Design the sheet from which a six-pole servo motor's 160 mm stator stack is built. The rotor measures 60.6 mm and its magnets, each covering 50° of a 60° pole, put about 0.85 T into the air gap; the field alternates at 150 Hz. The stack must stay fast, without screws, in an aluminium housing bored 104 H7 that reaches 120 °C. Eighteen coils are wound by hand in wire up to 0.8 mm thick, with 31 turns of two wires in each slot, and two 2 mm leads must cross the stack on its outside. Each motor has eight loose end sheets, 16,000 a year; its bonded inner pack takes 312 more of the same sheet, 640,000 a year in all.

At 640,000 sheets a year a progressive die is the only sensible tool. At 150 Hz, 0.5 mm M400-50A keeps eddy losses moderate.

The outside is 104.2 mm. At 120 °C the housing outgrows the steel by 0.12 mm, so the 0.2 mm of interference still grips. The 62 mm bore leaves a 0.7 mm gap.

Teeth are parallel and 5.6 mm wide. Each collects a 10.8 mm slot pitch, so it runs at 0.85 x 10.8/5.6 = 1.6 T. The back iron is 8.6 mm deep and carries half a pole's flux, 1.3 T.

Slot mouths are 2.6 mm wide, which lets the wires in by hand. The slots' bottom corners have 2 mm radii. The notch for the leads, 5 mm wide and about 3 mm deep, lies behind a tooth, where it costs the back iron least. Even so, only 6.3 mm of steel is left between it and the corners of the slots on either side, which run at 1.3 x 8.6/6.3 = 1.8 T. That is near saturation, but only over some 5 mm: at about 15 A/mm it takes 75 A, against 470 A for one crossing of the 0.7 mm gap, so the notch can stay. It must not be cut deeper.

CAD program (CadQuery, mm):

```python
"""Stator lamination."""

from math import cos, radians, tan
import cadquery as cq

STATOR_D = 104
STATOR_BORE_D = 62
SHEET = 0.5
SHRINK_FIT = 0.2  # the housing goes on at 170 C; at 120 C it has outgrown the stack by 0.12 and still grips
LAMINATION_D = STATOR_D + SHRINK_FIT
SLOTS, TOOTH_W, SLOT_TOP, SLOT_BOTTOM, SLOT_MOUTH, SLOT_R = 18, 5.6, 32.3, 43.5, 2.6, 2
NOTCH_W, NOTCH_DEPTH, NOTCH_R = 5, 3, 1


def slope(degrees):
    return tan(radians(degrees))


def slot_half_width(x):
    return x * slope(180 / SLOTS) - TOOTH_W / 2 / cos(radians(180 / SLOTS))


def slot_corners(top):
    """A slot on the x axis between parallel teeth, from x = top to its bottom."""
    near, far = slot_half_width(top), slot_half_width(SLOT_BOTTOM)
    return [(top, -near), (SLOT_BOTTOM, -far), (SLOT_BOTTOM, far), (top, near)]


slot = (
    cq.Workplane("XY")
    .polyline(slot_corners(SLOT_TOP))
    .close()
    .extrude(SHEET)
    .edges("|Z")
    .edges(">X")
    .fillet(SLOT_R)
)
mouth = cq.Workplane("XY").center(STATOR_BORE_D / 2, 0).rect(4, SLOT_MOUTH).extrude(SHEET)
slot = slot.union(mouth)

slots = (
    cq.Workplane("XY")
    .polarArray(0, 0, 360, SLOTS)
    .eachpoint(lambda loc: slot.val().moved(loc))
)

# the brake's leads lie here
notch = (
    cq.Workplane("XY")
    .center(0, STATOR_D / 2)
    .rect(NOTCH_W, 2 * NOTCH_DEPTH)
    .extrude(SHEET)
    .edges("|Z")
    .fillet(NOTCH_R)
)

result = (
    cq.Workplane("XY")
    .circle(LAMINATION_D / 2)
    .circle(STATOR_BORE_D / 2)
    .extrude(SHEET)
    .cut(slots)
    .cut(notch)
)
```
